A foil heater under an aluminium hot plate overheats wherever it loses contact, so this part must press it upward evenly at up to 470 °C. The heater is 192 mm square with its corners cut off by 24 mm; measured from its centre, the force comes from eight M5 screws on a 70 mm grid and an M5 stud at (78, −40), each through 10 mm disc springs set to 110 N and each moving outward with the aluminium. Room is needed for 3 mm lift pins at 17 mm radius (0°, 120°, 240°), an 8 mm vacuum stem at the centre, sensors 9.2 mm across at (−10, 45) and (20, 58), and 6 mm heater leads at (20, −58) and (40, −58), while hexagonal posts 12.7 mm across flats stand at x, y ±91; we build 200 a year.

Even pressure at 470 °C calls for a flat sheet that stays stiff when hot. Stainless 304 does, and laser cutting needs no tool for 200 a year.

The sheet covers the whole heater. Nine springs of 110 N on about 34,900 mm² give 0.028 MPa. The springs stand 70 mm apart, and 140 mm across the middle, so the sheet must resist bowing: at half its 3.04 mm thickness it would bend eight times as far.

Corners cut by 24 mm leave 2.8 mm to the posts when cold. The holes for the M5 screws and stud are 6 mm, which gives 0.5 mm a side. The aluminium outgrows the stainless by about 99 × 7.5e-6 × 430 = 0.3 mm at the corner screws, so they do not bind. Holes of 12 mm pass the stem and sensors, 8 mm the heater leads, and 6 mm the lift pins with 1.5 mm a side.

CAD program (build123d, mm):

```python
"""Clamp plate."""

from math import cos, radians, sin
from build123d import *

THICK = 3.04
HEATER = 192
CLAMP_PITCH = 70
SENSORS, TERMINALS, EARTH_ROD = [(-10, 45), (20, 58)], [(20, -58), (40, -58)], (78, -40)
PASSAGE_D = 12
PIN_WAY = 6
PIN_R = 17


def polar(radius, *angles):
    return [(radius * cos(radians(a)), radius * sin(radians(a))) for a in angles]


PINS = polar(PIN_R, 0, 120, 240)
CLAMP_SCREWS = [(a * CLAMP_PITCH, b * CLAMP_PITCH) for a in (-1, 0, 1) for b in (-1, 0, 1) if a or b]


def discs(*patterns):
    """Round holes to cut, as pairs of diameter and places."""
    with BuildSketch() as s:
        for d, places in patterns:
            with Locations(*places):
                Circle(d / 2)
    return s.sketch


def heater_outline():
    with BuildSketch() as s:
        Rectangle(HEATER, HEATER)
        chamfer(s.vertices(), 24)
        add(discs((PIN_WAY, [*CLAMP_SCREWS, *PINS, EARTH_ROD]), (PASSAGE_D, [(0, 0), *SENSORS])), mode=Mode.SUBTRACT)
    return s.sketch


with BuildPart() as p:
    extrude(heater_outline(), amount=THICK)
    with Locations(*TERMINALS):
        Hole(4)

result = p.part
```
